Job: the bar at the foot of a gripper's clamp, which presses on the long side of a layer of bottles. Make it light, since it hangs on a robot.

Use the bar's middle and its lower edge as datum. Behind it stand two aluminium plates, 6 mm thick, centred 147 mm left and right; they carry the bar for good. On its front go two things, one above the other: a rubber pad 32 mm high, lowest, and above it the hem of a fabric skirt. The hem is 760 mm long, lies under a strip 25 mm high, and is held by M5 screws at ±113.3 and ±340 mm. The skirt gets replaced.

The clamp presses with 990 N, spread along the bar. The clamps at the ends of the layer come no nearer than 590 mm from the middle. 600 a year.

Pad and strip need 32 + 25 = 57 mm one above the other, so the front face is 60 mm high. The skirt's hem sets the length at 760 mm, well clear of the end clamps.

A tube of 40 × 60 × 3 mm in 6061-T6 gives that face with little weight, and it welds to the two plates behind. The worst bending is where the bar leaves a plate and reaches 230 mm further: 1.3 N/mm × 230² / 2 = 34 Nm, or 5 MPa. The ends hardly give, so the pad presses evenly.

The tube is closed, and nobody can hold a nut inside. Four 7 mm holes in the front wall therefore take blind rivet nuts M5, 47.5 mm above the lower edge, on the strip's centre line. The skirt can then be changed from the front. Sawing and one drilling jig make the part.

The model, in OpenSCAD:

```openscad
// Side clamp bar. It lies along z from one end, y up: its middle is at z = 380, its lower edge at y = -30, its front face at x = -20.

$fn = 96;
eps = 0.01;

BAR_L = 760;
CLAMP_BAR = [40, 60];
WALL = 3;
STRIP_H = 25;
RIVET_NUT_D = 7;

function strip_screws(length) = [for (n = [0:3]) 40 + (length - 80) * n / 3];

// A length of stock along z.
module sawn(size, wall, length) {
    linear_extrude(length)
        difference() {
            square(size, center = true);
            offset(delta = -wall) square(size, center = true);
        }
}

module bar_cuts(length, size, wall, y) {
    for (z = strip_screws(length))
        translate([-size[0] / 2 - eps, y, z])
            rotate([0, 90, 0])
                cylinder(d = RIVET_NUT_D, h = wall + 2 * eps);
}

difference() {
    sawn(CLAMP_BAR, WALL, BAR_L);
    bar_cuts(BAR_L, CLAMP_BAR, WALL, (CLAMP_BAR[1] - STRIP_H) / 2);
}
```
